The end of a robot's thumb presses goods and slippery bag film against the fingers with up to 15 N, and this piece is what touches them. It goes on the thumb's last metal piece, which ends in a flat face about 10 mm deep and 14 wide, its corners rounded to about 2.5 mm. From the middle of that face a tang stands out, 4 mm deep, 7 wide and 12 long. The gripping side is one of the 14 mm wide sides. It should give way a little on hard goods, stay put when film is pulled out of the grip, and bear the odd oily pack. 200 a year are needed.

It has to be soft, grip film and stand oil, which points to nitrile rubber. Compression moulding suits a solid little body at this number, as the tool is simple.

A pocket of 4.1 x 7.1 mm, 12.2 deep, goes over the tang and is bonded. The tang's sides give about 260 mm² of bond, so a 15 N pull is only 0.06 MPa.

Seen from the tang, the gripping side has about 5 mm of rubber and the back 3 to 4, so the softness is where the goods are. Beyond the tang's end there are nearly 9 mm more, which lets the very tip yield.

The tip is 21 mm long. It begins 13 x 17 mm, a little larger than the metal face, so no metal edge meets the film. It swells to nearly 19 mm wide near the root for a broad contact and then tapers to a narrow rounded end that can pick at a bag's edge.

The part in CadQuery (millimetres):

```python
"""Thumb tip."""

import math
import cadquery as cq

TANG = (4, 7, 12)
TIP_L = 22
TIPS = {"finger": [(0, -6, 5.4, -7.3, 7.3, 3), (6, -6, 5.2, -7.2, 7.2, 2.8), (12, -5.8, 4.6, -6.9, 6.9, 2.5), (17, -5.2, 3.5, -5.9, 5.9, 2.2), (20, -4.2, 2, -4.3, 4.3, 2), (TIP_L, -2.4, -0.2, -1.4, 1.4, 2)],
        "thumb": [(0, -7, 6, -8.6, 8.6, 3), (5, -7.4, 6, -9.4, 9.4, 2.7), (11, -7, 5.4, -9, 9, 2.4), (16, -6, 4, -7.4, 7.4, 2.2), (19, -4.8, 2.2, -5.2, 5.2, 2), (TIP_L - 1, -2.6, -0.2, -1.6, 1.6, 2)]}


def fillet_in(a, b, size):
    """Two bodies joined with a blend of that size."""
    return min(a, b) - max(size - abs(a - b), 0) ** 2 / (4 * size)


def round_off(a, b, size):
    """What two bodies share, with their common edge rounded."""
    return -fillet_in(-a, -b, size)


def eased(rows, ease):
    """The rows' figures as a function of z: straight from row to row, and eased at each."""
    slopes = [[(v - u) / (b[0] - a[0]) for u, v in zip(a[1:], b[1:])] for a, b in zip(rows, rows[1:])]
    slopes = [slopes[0], *slopes, slopes[-1]]

    def at(z):
        figures = [v + slope * (z - rows[0][0]) for v, slope in zip(rows[0][1:], slopes[0])]
        for row, before, after in zip(rows, slopes, slopes[1:]):
            run = round_off(z - row[0], 0, ease)
            figures = [v + run * (a - b) for v, a, b in zip(figures, after, before)]
        return figures
    return at


def closed_curve(points):
    edge = cq.Edge.makeSpline(points, periodic=True, parameters=list(range(len(points) + 1)))
    return cq.Wire.assembleEdges([edge])


def spread(first, last, step):
    count = max(round(abs(last - first) / step), 1)
    return [first + (last - first) * k / count for k in range(count + 1)]


def shell_body(rows, count=24):
    """A smooth body through rows of full, rounded sections."""
    at, wires = eased(rows, min(b[0] - a[0] for a, b in zip(rows, rows[1:]))), []
    first, last = rows[0][0], rows[-1][0]
    for z in spread(first, last, (last - first) / count):
        (x0, x1, y0, y1, fullness), points = at(z), []
        for angle in range(0, 360, 15):
            c, s = math.cos(math.radians(angle)), math.sin(math.radians(angle))
            out = (abs(c) ** fullness + abs(s) ** fullness) ** (-1 / fullness)
            points.append(cq.Vector((x0 + x1 + (x1 - x0) * c * out) / 2, (y0 + y1 + (y1 - y0) * s * out) / 2, z))
        wires.append(closed_curve(points))
    return cq.Solid.makeLoft(wires)


digit = "thumb"

tang_socket = cq.Workplane("XY").box(TANG[0] + 0.1, TANG[1] + 0.1, TANG[2] + 0.2, centered=(True, True, False))

result = cq.Workplane(obj=shell_body(TIPS[digit])).cut(tang_socket)
```
